Ahead and at its sides, a floating pool cleaner touches the pool wall only with rollers, five to a module, so we need 100,000 a year. Each turns freely about a vertical axis on a fixed plastic post.

Take the flat floor of the recess above the roller as z=0, with z downward. The post tapers from 8.0 mm to 7.8 mm and ends at z=5.7 mm, where a 12 mm stainless washer closes it off. The recess is 39 mm across. The module's edge reaches up to 11.5 mm from the post's axis, and the roller must stand at least 4 mm beyond it.

A knock on the wall puts 100 N on the rim, square to the axis. The roller works wet, in chlorinated water and sun, with no grease. It must not mark or scratch a vinyl liner.

It must roll wet, take a 100 N knock and leave the liner unmarked. UV-stabilised HDPE suits this: it is smooth, tough and softer than acetal or nylon. But a sharp lower edge on its rim would still scratch the liner, so that edge is rounded and kept free of flash.

The roller is 33 mm across, so it stands 5 mm beyond the module's edge and has 3 mm of room in the recess. The bore is 8.2 mm at its narrow end and widens with the post, which leaves about 0.4 mm of play for water and grit. The hub is 5 mm long in a 5.7 mm space, so it can't bind. A knock lands at the top of the rim's lower round, 3 mm below the hub's middle, so the bore's lower end carries at most 100/(8 × 5) × (1 + 6 × 3/5) = 11.5 MPa, under HDPE's yield of about 25 MPa.

Hub, web and rim are each about 2 mm thick, so the part cools evenly and quickly, which counts at 100,000 a year. The rim is 6.5 mm high and open below. Both its outer edges have a 1 mm round. Left sharp, the lower one would be the roller's widest line and meet the liner first, with the mould's flash on it. The mould has two halves, parted at the top of the lower round, and no slides. The roller is widest there and still meets the liner there first, so any flash is trimmed flush.

The model, in FreeCAD:

```python
"""Roller. Here z=0 is its flat top and z points up; fitted, that top lies 0 to 0.7 mm below the recess's floor."""

import math
import FreeCAD as App
import Part
from FreeCAD import Vector

DRAFT = 1.0
ROOT_ROUND = 0.5
ROLLER_D = 33
ROLLER_H = 6.5
ROLLER_WALL, ROLLER_HUB_H, ROLLER_BORE = 2, 5, 8.2
FIT = 0.2


def taper(length, angle=DRAFT):
    return abs(length) * math.tan(math.radians(angle))


r, bore, lean = ROLLER_D / 2, ROLLER_BORE / 2, taper(ROLLER_H, 1.5)
section = [(bore + taper(ROLLER_HUB_H), 0), (bore, -ROLLER_HUB_H), (bore + ROLLER_WALL, -ROLLER_HUB_H), (bore + ROLLER_WALL + lean, -ROLLER_WALL),
           (r - ROLLER_WALL - 2 * lean, -ROLLER_WALL), (r - ROLLER_WALL - lean, -ROLLER_H), (r, -ROLLER_H), (r - lean, 0)]
points = [Vector(x, 0, z) for x, z in section]
roller = Part.Face(Part.makePolygon(points + points[:1])).revolve(Vector(0, 0, 0), Vector(0, 0, 1), 360)

roots = [e for e in roller.Edges if isinstance(e.Curve, Part.Circle) and abs(e.CenterOfMass.z + ROLLER_WALL) < FIT]
roller = roller.makeFillet(ROOT_ROUND, roots)
# Both outer edges are round, to spare the liner; the mould parts at the top of the lower round
outer = [e for e in roller.Edges if isinstance(e.Curve, Part.Circle) and e.Curve.Radius > r - 1]
roller = roller.makeFillet(1, outer)

result = roller
Part.show(result)
```
